When it isn't in use, a solvent spray gun stands upright with its lance hanging down through the worktop, and this part surrounds the lance below and catches its drips. The lance is 10 mm thick with a nozzle 12 mm thick from 4 to 18 mm above its tip, which must rest 321.5 mm below the worktop's surface, on a cap with a drain that closes the lower end. The upper end joins the stub of a guide collar, bored 13 mm, that ends 7.5 mm below that surface; the collar steadies the lance 6 mm above the worktop. A knock of 50 N may hit the gun up to 390 mm above the worktop, nothing else supports the holster, and 20 are needed a year.

What is asked for is a straight, tight sleeve that a nozzle slides through and that can take a knock.

Standard 304 tube of 16 x 1.5 mm does this with two saw cuts. Its 13 mm bore continues the collar's bore without a step that could catch the nozzle, and leaves 0.5 mm round the 12 mm nozzle. The length is 321.5 - 7.5 = 314 mm, so that the lance's tip lands on the cap. Both ends are cut square and welded, because the tube holds solvent drips.

A knocked gun turns about the collar and presses its nozzle against the tube with about 50 x 384 / 324 = 59 N. The tube hangs from its upper end, so the bending there is 59 N x 310 mm on 227 mm³, or 81 N/mm². 304 takes that without a brace lower down.

The finished holster is passivated, since it stays wet inside.

The model, in FreeCAD:

```python
"""Holster tube. Its lower end, which the cap closes, lies on z = 0, 321.5 mm below the worktop's surface; z points up."""

import FreeCAD as App
import Part
from FreeCAD import Vector

RAIL = 40
POST_L = 1170
FOOT_H = 20
SILL_Z = FOOT_H + RAIL
HEAD_Z = SILL_Z + POST_L
FRAME_TOP = HEAD_Z + RAIL
PIPE_D = 16
PIPE_WALL = 1.5
GUN = (1288, 235, 1540)
LANCE_L = 590
HOLSTER_STUB = 6
HOLSTER_Z = GUN[2] - LANCE_L
HOLSTER_L = FRAME_TOP - HOLSTER_STUB - HOLSTER_Z


def ring_of(outside, inside, height):
    ring = Part.makeCylinder(outside / 2, height)
    return ring.cut(Part.makeCylinder(inside / 2, height))


length = HOLSTER_L
d = PIPE_D
wall = PIPE_WALL

result = ring_of(d, d - 2 * wall, length)
Part.show(result)
```
